Between a robot joint's motor and its reducer, a part has to carry the rotor's front bearing and keep the reducer in line with the motor. Distances run forward from the front face of the bearing's collar on the rotor shaft.

- Bearing 30 x 42 x 7 from 0 to 7. It must be free to slide, because another bearing locates the shaft.
- A wave washer, 1.2 high when fitted, presses on its outer ring from the front.
- Motor can: aluminium, bore 85, flange 138 with its face at 4.
- Reducer: flange 138, its face at 9, with a centring bore of 96 that is 2.5 deep.
- Eight M6 screws on a 125 circle run through reducer, this part and can.
- The steel shaft is 44 long between the bearings, and the whole motor runs up to 60 K warmer than at assembly.
- Needed: 24 a year.

Three centrings have to agree: can, bearing and reducer. The part is turned from 6061, with the bearing seat and the can's spigot cut in one chucking so that they share an axis. The reducer's pilot follows in the second.

The spigot is 84.96 mm and enters the can by 4 mm. The flange is 138 across and fills the 5 mm between can and reducer, with eight 6.6 mm holes. The pilot is 95.96 mm and 2 mm high, so it stops short of the bottom of the reducer's 2.5 mm recess, and the flange faces meet.

The seat is 42.01 mm and 8.2 deep: 7 for the bearing and 1.2 for the washer. The slip fit matters. Aluminium grows about 0.03 mm more than steel over 44 mm and 60 K, and a bearing gripped at both ends would take that as load. In front of the washer a 2.8 mm lip with a 38 mm hole backs it up and clears the shaft. Anodised, with the bearing seat masked: a film of 10 µm stands out about 5 µm from each wall, and would use up the seat's 0.01 mm of play.

The part in FreeCAD (millimetres):

```python
"""Motor shield 32. The front bearing slides in its seat, against a wave washer."""

import FreeCAD as App
import Part
from FreeCAD import Vector

flange, ring, screw, count = 138, 125, 6, 8
hub = 90
bearing = (30, 42, 7)
stator = 85
CAN_FLANGE = 4
SHIELD_T = 5
SPIGOT = 4
PILOT = 2
PLAY = 0.04
BEARING_SLIP = 0.01
WAVE_H = 1.2
GEAR_Z = CAN_FLANGE + SHIELD_T
Z = Vector(0, 0, 1)
CLEAR = {3: 3.4, 4: 4.5, 5: 5.5, 6: 6.6, 8: 9, 10: 11, 12: 13.5}


def turned(outline):
    """Revolves an outline of (diameter, z) about z; a third number chamfers that corner."""
    points = []
    for k, (d, z, *edge) in enumerate(outline):
        here = Vector(d / 2, 0, z)
        sides = [Vector(q[0] / 2, 0, q[1]) for q in (outline[k - 1], outline[(k + 1) % len(outline)])]
        points += [here + (q - here).normalize() * edge[0] for q in sides] if edge else [here]
    section = Part.Face(Part.makePolygon(points + [points[0]]))
    return section.revolve(Vector(0, 0, 0), Z, 360)


def motor_screws(z, depth):
    """Round holes that go down from z."""
    hole = Part.makeCylinder(CLEAR[screw] / 2, depth, Vector(ring / 2, 0, z - depth))
    return [hole.rotated(Vector(0, 0, 0), Z, 180 / count + 360 * k / count) for k in range(count)]


def shield(depth):
    """The bearing's seat opens toward -z."""
    seat, back = bearing[1] + BEARING_SLIP, CAN_FLANGE - SPIGOT
    return turned([
        (seat, back, 0.4),
        (stator - PLAY, back, 0.5),
        (stator - PLAY, CAN_FLANGE),
        (flange, CAN_FLANGE, 0.3),
        (flange, GEAR_Z, 0.3),
        (hub + 6 - PLAY, GEAR_Z),
        (hub + 6 - PLAY, GEAR_Z + PILOT, 0.5),
        (bearing[1] - 4, GEAR_Z + PILOT),
        (bearing[1] - 4, back + depth),
        (seat, back + depth),
    ])


part = shield(bearing[2] + WAVE_H)
result = part.cut(motor_screws(GEAR_Z, SHIELD_T))
Part.show(result)
```
